- Cushions the wearer's shin against the shin plate of a walking exoskeleton.
- Plate, seen from the leg: 160 mm high with 20 mm corners. Across the middle it is flat for 30 mm; on each side it then bends back through 60° at a 43 mm radius and ends in a 24 mm flat.
- Two nuts, 8.7 mm across, stand 2 mm proud of that face, 14 mm above and below its centre.
- The shin presses with up to 700 N as the wearer rises from a seat.
- Skin or thin trousers lie against it, for wearers with little feeling in the legs. The plate's edges must not touch them.
- Self-adhesive hook tape on the plate holds it.
- Indoors, changed when worn.
- Two to a set, 200 a year.

Wearers with little feeling will not notice a pressure point, so the pad has to cover nuts and edges by itself. Foam 8 mm thick leaves 6 mm over the nuts while unloaded. Spread over the pad's 117 x 166 mm frontal area, 700 N is 36 kPa on average. Soft upholstery foam goes flat under that and lets the nuts through. The pad is therefore cut from closed-cell foam that takes at least 50 kPa at 25% compression: under the average pressure it sinks by less than 2 mm and keeps over 4 mm above the nuts.

The blank is a plain rectangle, about 172 x 166 mm with 22 mm corners, cut with a rule die. Foam this thick follows a 43 mm radius by hand, so it needs no forming. Its back has a loop facing for the hook tape to grip, laminated to the foam and counted in the 8 mm. The facing hardly stretches, so the length is worked out along the back, where the plate measures 168 mm. Worked out along the middle of the foam, which runs at a smaller radius than the plate, the blank would be 164 mm long and could end 2 mm short of the metal edge at each wing.

At 172 mm it overhangs the plate by 3 mm above and below and by 2 mm at each wing, which keeps the metal edges off the leg.

The part in FreeCAD (millimetres):

```python
"""Shin pad. One wing lies flat along x from the origin, with the leg's side up; the pad's height runs along y, half to each side."""

import math
import FreeCAD as App
import Part
from FreeCAD import Vector

SHIN_PLATE_T, SHIN_PLATE_H, SHIN_FORM = 1.9, 160, (30, 45, 60, 24)  # flat middle, radius and angle of the wings, flat ends
SHIN_PAD_T = 8  # closed-cell foam, at least 50 kPa at 25% compression, with a loop facing on its back


def polar(r, degrees):
    return Vector(r * math.cos(math.radians(degrees)), 0, r * math.sin(math.radians(degrees)))


middle, r, angle, ends = SHIN_FORM
ends += 2
height = SHIN_PLATE_H + 6
back = r - SHIN_PLATE_T  # radius of the pad's back
front = back - SHIN_PAD_T  # radius of the leg's side

# Centres of the two bends
first = Vector(ends, -height / 2, back)
second = first + polar(middle, angle)


def side(radius):
    """The points along one side of the pad, from end to end."""
    a, b, c = [first + polar(radius, t - 90) for t in (0, angle / 2, angle)]
    d, e, f = [second + polar(radius, t - 90) for t in (angle, angle * 1.5, angle * 2)]
    return [a - polar(ends, 0), a, b, c, d, e, f, f + polar(ends, angle * 2)]


def side_edges(points):
    start, a, b, c, d, e, f, end = points
    return [
        Part.LineSegment(start, a).toShape(),
        Part.Arc(a, b, c).toShape(),
        Part.LineSegment(c, d).toShape(),
        Part.Arc(d, e, f).toShape(),
        Part.LineSegment(f, end).toShape(),
    ]


outside, inside = side(back), side(front)
profile = Part.Wire(
    side_edges(outside)
    + [Part.LineSegment(outside[-1], inside[-1]).toShape()]
    + side_edges(inside)[::-1]
    + [Part.LineSegment(inside[0], outside[0]).toShape()]
)
pad = Part.Face(profile).extrude(Vector(0, height, 0))

# Round the four corners of the wings; only their edges are as long as the pad is thick
corners = [e for e in pad.Edges if abs(e.Length - SHIN_PAD_T) < 1e-4]
result = pad.makeFillet(22, corners)
Part.show(result)
```
